Background: weld current enters a robot head at a plug and must get through the frame, without touching it, to a flexible braid inside. This is the conductor. Distances are from the tip of the plug contact.

- The cable's plug needs a 6 mm round pin, 18 mm of it free.
- The plastic socket round it has a slot 8.1 mm wide and 16 long, from 20.5 to its open end at 24.2, to hold the conductor against turning and against the plug's pull.
- An insulating sleeve with a 10.1 mm bore is slid on from the lug's end. Its flange, from 24.5 to 26.4, stands against the frame and holds the conductor against the plug's push.
- From 26.5 to 73.5 the way through the frame is 13 mm wide, and must also hold insulation all round.
- The braid's lug and a sense terminal, together 3.3 mm thick, are fixed by an M5 x 10 screw at 85.5. The lug's face lies 2.5 mm to the right of the axis, and the lug bends away at 96.5.
- Current: 120 A rms, and 1,500 A for 100 ms.
- Quantity: 400 a year.

Any joint between pin and conductor would be one more place to heat, so contact, head and bar are one piece. Brass C360 turns well and conducts well enough: about 0.1 mΩ from tip to lug, or 1.4 W at 120 A rms. The long bar is turned against a tailstock.

The 6 mm pin is the narrowest section that takes the whole current: 120/28.3 = 4.2 A/mm². A pulse of 1,500 A for 100 ms warms it by about 6 K.

Behind the pin is a 12 mm head, 4 long, with two flats 8 across. They sit in the socket's slot and keep the lug's seat facing right; the head's shoulders take push and pull.

The bar itself is 10 mm, which leaves 1.5 mm all round for insulation. At its end a flat, 12.5 long and 2.5 from the axis, seats the lug. The metal left behind it is 7.5 thick and tapped M5 right through, enough for the 6.7 mm of screw that arrives.

The part in FreeCAD (millimetres):

```python
"""Weld bar. Contact pin, head and conductor in one piece; the braid's lug is screwed to the flat on its right.

The solid's origin is the tip of the pin. The sizes named _Y are stations along the robot head, where the tip lies at 29.5.
"""

import FreeCAD as App
import Part
from FreeCAD import Vector

LEAD = 0.5  # lead-in chamfer
BREAK = 0.3  # broken edge
WELD_CONTACT_D = 6
WELD_CONTACT_Y = 29.5
WELD_HEAD_D, WELD_HEAD_Y, WELD_HEAD_FLATS = 12, (50, 54), 8  # the bar's head is keyed in the socket
WELD_BAR_D = 10
WELD_FLAT_X = 2.5
WELD_FLAT_Y = (108.5, 121)
BAR_LUG_Y = 115
FRONT = Vector(0, 1, 0)


def wide(width, middle=0):
    return middle - width / 2, middle + width / 2


def slab(o, x, y, z):
    """A box between three pairs of limits."""
    return Part.makeBox(x[1] - x[0], y[1] - y[0], z[1] - z[0], Vector(x[0], y[0], z[0]) - o)


def section(*corners):
    """Half section of a round piece from (diameter, station) or (diameter, station, chamfer). The first station is the piece's origin."""
    points = [Vector(c[0] / 2, c[1] - corners[0][1], 0) for c in corners]
    outline = []
    for before, here, after, corner in zip(points[-1:] + points, points, points[1:] + points[:1], corners):
        if len(corner) > 2:
            outline += [here + (other - here).normalize() * corner[2] for other in (before, after)]
        else:
            outline.append(here)
    return Part.Face(Part.makePolygon(outline + outline[:1]))


def spanner_flats(af, y):
    """Flats between the stations y, measured from the piece's origin."""
    return [Part.makeBox(af / 2, y[1] - y[0], 2 * af, Vector(x, y[0], -af)) for x in (af / 2, -af)]


rear, (neck, shoulder), front = WELD_CONTACT_Y, WELD_HEAD_Y, WELD_FLAT_Y[1]
o = Vector(0, rear, 0)
profile = section((0, rear), (WELD_CONTACT_D, rear, 1.2), (WELD_CONTACT_D, neck), (WELD_HEAD_D, neck, BREAK), (WELD_HEAD_D, shoulder),
                  (WELD_BAR_D, shoulder), (WELD_BAR_D, front, LEAD), (0, front))
bar = profile.revolve(Vector(0, 0, 0), FRONT, 360)
for waste in spanner_flats(WELD_HEAD_FLATS, (neck - rear, shoulder + LEAD - rear)):
    bar = bar.cut(waste)
bar = bar.cut(slab(o, (WELD_FLAT_X, WELD_BAR_D), WELD_FLAT_Y, wide(WELD_HEAD_D)))
bar = bar.cut(Part.makeCylinder(5 / 2, WELD_FLAT_X + WELD_BAR_D, Vector(WELD_FLAT_X, BAR_LUG_Y, 0) - o, Vector(-1, 0, 0)))

result = bar
Part.show(result)
```
